- Links the piston rod of a balancing cylinder to a pin in a robot's arm. Always in tension: 22 to 36 kN, varying with every stroke.
- Datum: the pin's axis.
- A sealed roller bearing, Ø62 × 36, sits on the pin. The eye holds its outer ring, and nothing else keeps it in place.
- Rod: Ø32, with its shoulder 72 mm from the pin's axis, square to it. Beyond the shoulder an M20 thread reaches to 40 mm from the axis.
- The eye swings in a fork 44 mm wide, which needs at least 3 mm at each side for spacers.
- Keep within 55 mm of the pin's axis, except toward the rod.
- Dust, oil mist and splashes.
- 2,000 a year.

The load is a plain pull in one plane, so the eye can be a flat plate. S355 is flame-cut from 40 mm stock, faced to the bearing's width of 36 mm and milled round. That leaves 4 mm at each side in the fork.

- The ring is 86 mm across, with 12 mm round the bearing. At 36 kN its two sides see 36,000 / (2 × 12 × 36) = 42 MPa, which suits a load that varies with each stroke.
- The bore is 61.96 mm. Its tight fit alone holds the bearing, so it can be bored straight through.
- Concave flanks lead the ring into a 40 mm wide neck without a sharp corner.
- The neck ends in a flat 72 mm from the axis, against which the rod's shoulder is tightened.
- The M20 hole runs through into the bore, so it has no blind end. It is drilled in a jig.

CAD program (CadQuery, mm):

```python
"""Rod eye."""

import math
import cadquery as cq

N7 = 0.02
LEAD = 0.7

ROD_NECK = -72
ROD_EYE_R, ROD_EYE_T = 43, 36
ROD_EYE_BORE = 62 - 2 * N7  # no shoulder holds this bearing
NECK_R = 20  # half the neck's width
BEND_X, BEND_Y, BEND_R = -50.6, 40, 20  # the hollow bends between eye and neck

# the straight flank touches the eye and the bend at this angle
flank = math.atan2(BEND_Y, BEND_X) - math.acos((ROD_EYE_R + BEND_R) / math.hypot(BEND_X, BEND_Y))
eye_x, eye_y = ROD_EYE_R * math.cos(flank), ROD_EYE_R * math.sin(flank)
bend_x, bend_y = BEND_X - BEND_R * math.cos(flank), BEND_Y - BEND_R * math.sin(flank)

body = (
    cq.Workplane("XY")
    .moveTo(eye_x, -eye_y)
    .threePointArc((ROD_EYE_R, 0), (eye_x, eye_y))
    .lineTo(bend_x, bend_y)
    .tangentArcPoint((BEND_X, NECK_R), relative=False)
    .lineTo(ROD_NECK + 4, NECK_R)
    .tangentArcPoint((ROD_NECK, NECK_R - 4), relative=False)
    .lineTo(ROD_NECK, -NECK_R + 4)
    .tangentArcPoint((ROD_NECK + 4, -NECK_R), relative=False)
    .lineTo(BEND_X, -NECK_R)
    .tangentArcPoint((bend_x, -bend_y), relative=False)
    .close()
    .extrude(ROD_EYE_T / 2, both=True)
)

# bearing bore with its lead at the underside
bore_r = ROD_EYE_BORE / 2
bore = (
    cq.Workplane("XZ")
    .polyline([
        (0, -ROD_EYE_T / 2 - 1),
        (bore_r + (LEAD + 1) * math.tan(math.radians(30)), -ROD_EYE_T / 2 - 1),
        (bore_r, -ROD_EYE_T / 2 + LEAD),
        (bore_r, ROD_EYE_T / 2 + 0.5),
        (0, ROD_EYE_T / 2 + 0.5),
    ])
    .close()
    .revolve(360, (0, 0), (0, 1))
)

# M20 thread for the rod, through into the bore
thread = cq.Workplane("YZ", origin=(ROD_NECK, 0, 0)).circle(20 / 2).extrude(43)

result = body.cut(bore).cut(thread)
```
